The robot's main harness leaves the turret in the open and has to be held before it loops over to the arm. Design the bracket that holds it, for 1,500 robots a year. Datum: the turret's axis, x forward, y left, on a milled face that looks up.

The face offers two M8 threads at (-188, -112) and (-142, -112). Beside them stands a motor whose flank lies at y = -71, from x = -236 to -94.

Two harness clamps belong at (0, -120) and (0, -256), each on a foot of 50 × 30 mm, long side along x, with M6 screws from below at x = ±18. A hose clamp goes at (-262, -104), with M4 screws from above at ±11 mm in y. At its rear stop the lower arm dips between the two harness clamps, so nothing else may stand up there. Reckon with 100 N of harness pull on the outer clamp, up or down. Sparks and mist.

All three clamps and both threads can share one level, so a flat sheet is enough. It needs no bend, and nothing stands up where the arm dips. I cut it by laser from 6 mm S235 and paint it.

From the two M8 screws one end runs back to the hose clamp, and the other runs forward and out to the harness clamps. Towards the outer clamp it is 56 mm wide, just more than the clamp's foot. The edge beside the motor lies at y = -82, 11 mm clear of it.

The worst section runs slantwise through the M8 hole at x = -142, square to the line of the arm. The outer clamp lies about 193 mm beyond it. There 100 N × 193 mm bends about 41 mm of remaining width, a section modulus of 246 mm³, which gives some 80 MPa against a yield of 235.

The harness clamps' screws pass through plain holes. The hose clamp's M4 threads are tapped in the sheet, and 6 mm is enough for them.

The model, in build123d:

```python
"""Frame bracket. Carries two harness clamps under the lower arm, and the air line's clamp at the rear."""

import math
from collections import namedtuple
from build123d import *

Bolts = namedtuple("Bolts", "m length grip at standard fine", defaults=["ISO4762", 0])  # grip: what lies between head and thread; fine: the pitch, if not coarse
WAYS = {"+X": (1, 0, 0), "-X": (-1, 0, 0), "+Y": (0, 1, 0), "-Y": (0, -1, 0), "+Z": (0, 0, 1), "-Z": (0, 0, -1)}


def facing(way, x=0, y=0, z=0):
    """The plane through a point that looks that way."""
    return Plane((x, y, z), WAYS["+Y" if "X" in way else "+X"], WAYS[way])


def both_sides(*places):
    return tuple((x, side * y) for side in (1, -1) for x, y in places[::side])


PITCH = {3: 0.5, 4: 0.7, 5: 0.8, 6: 1, 8: 1.25, 10: 1.5, 12: 1.75, 16: 2}
CLEARANCE = {3: 3.4, 4: 4.5, 5: 5.5, 6: 6.6, 8: 9, 10: 11, 12: 13.5, 16: 17.5}  # ISO 273, medium
COUNTERBORE = {3: 6, 4: 8, 5: 10, 6: 11, 8: 15, 12: 22, 16: 28}
BIG_CLAMP_AT = both_sides((0, 18))
SMALL_CLAMP_BOLTS = Bolts(4, 20, 14, both_sides((0, 11)))
BRACKET_SHEET = 6
BRACKET_OUTLINE = [(-274, -82, 6), (-274, -126, 6), (-150, -126, 30), (-28, -190, 30), (-28, -274, 6), (28, -274, 6), (28, -100, 6), (-70, -100, 10), (-88, -82, 10)]
BRACKET_BOLTS = Bolts(8, 20, BRACKET_SHEET, ((-188, -112), (-142, -112)))
FRAME_CLAMPS = [Plane((0, y, BRACKET_SHEET), (0, -1, 0), (0, 0, 1)) for y in (-120, -256)]  # the lower arm dips between them at its rear stop
FRAME_CLAMP_BOLTS = Bolts(6, 40, BRACKET_SHEET, BIG_CLAMP_AT)
RISER_CLAMP = facing("+Z", -262, -104, BRACKET_SHEET)


def turned(profile, on=Plane.XY, mode=Mode.ADD):
    """Revolves corners (radius, height) about the normal of a plane."""
    with BuildSketch(Plane(on.origin, on.x_dir, -on.y_dir)) as half:
        Polygon(*profile, align=None)
    revolve(half.sketch, Axis(on.origin, on.z_dir), mode=mode)


def rounded_outline(corners, on):
    """A polygon of corners (x, y, radius)."""
    with BuildSketch(on) as outline:
        Polygon(*[c[:2] for c in corners], align=None)
        for x, y, radius in corners:
            if radius:
                fillet(outline.vertices().sort_by_distance((x, y, 0))[0], radius)
    return outline.sketch


def sink(profile, on, places):
    """Cuts the same turned hollow at each place."""
    with BuildPart() as hollow:
        turned(profile)
    add([hollow.part.moved(on.location * Pos(x, y)) for x, y in places], mode=Mode.SUBTRACT)


def holes(on, places, d, depth, above=0):
    sink([(0, above), (d / 2, above), (d / 2, -depth), (0, -depth)], on, places)


def clear(on, bolts, sunk=0):
    """Clearance holes under the plane of the heads, counterbored where metal stands above it."""
    r, big = CLEARANCE[bolts.m] / 2, COUNTERBORE.get(bolts.m, 0) / 2
    sink(([(0, sunk), (big, sunk), (big, 0)] if sunk else [(0, 0)]) + [(r, 0), (r, -bolts.grip), (0, -bolts.grip)], on, bolts.at)


def pitch_of(bolts):
    return bolts.fine or PITCH[bolts.m]


def thread_depths(bolts):
    """How deep a blind hole is tapped and drilled."""
    thread = math.ceil(bolts.length - bolts.grip + 1.5 * pitch_of(bolts))
    return thread, thread + math.ceil(2 * pitch_of(bolts))


def tap(on, bolts, through=0):
    if through:
        return holes(on, bolts.at, bolts.m, through)
    (thread, drilled), r, core = thread_depths(bolts), bolts.m / 2, round(bolts.m - pitch_of(bolts), 1) / 2
    sink([(0, 0), (r, 0), (r, -thread), (core, -thread), (core, -drilled), (0, -drilled - core * math.tan(math.radians(20)))], on, bolts.at)


tapped = True

top = Plane.XY.offset(BRACKET_SHEET)
with BuildPart() as bracket:
    extrude(rounded_outline(BRACKET_OUTLINE, Plane.XY), BRACKET_SHEET, dir=(0, 0, 1))
    clear(top, BRACKET_BOLTS)
    for foot in FRAME_CLAMPS:
        clear(foot, FRAME_CLAMP_BOLTS)
    if tapped:
        tap(RISER_CLAMP, SMALL_CLAMP_BOLTS, through=BRACKET_SHEET)

result = bracket.part
```
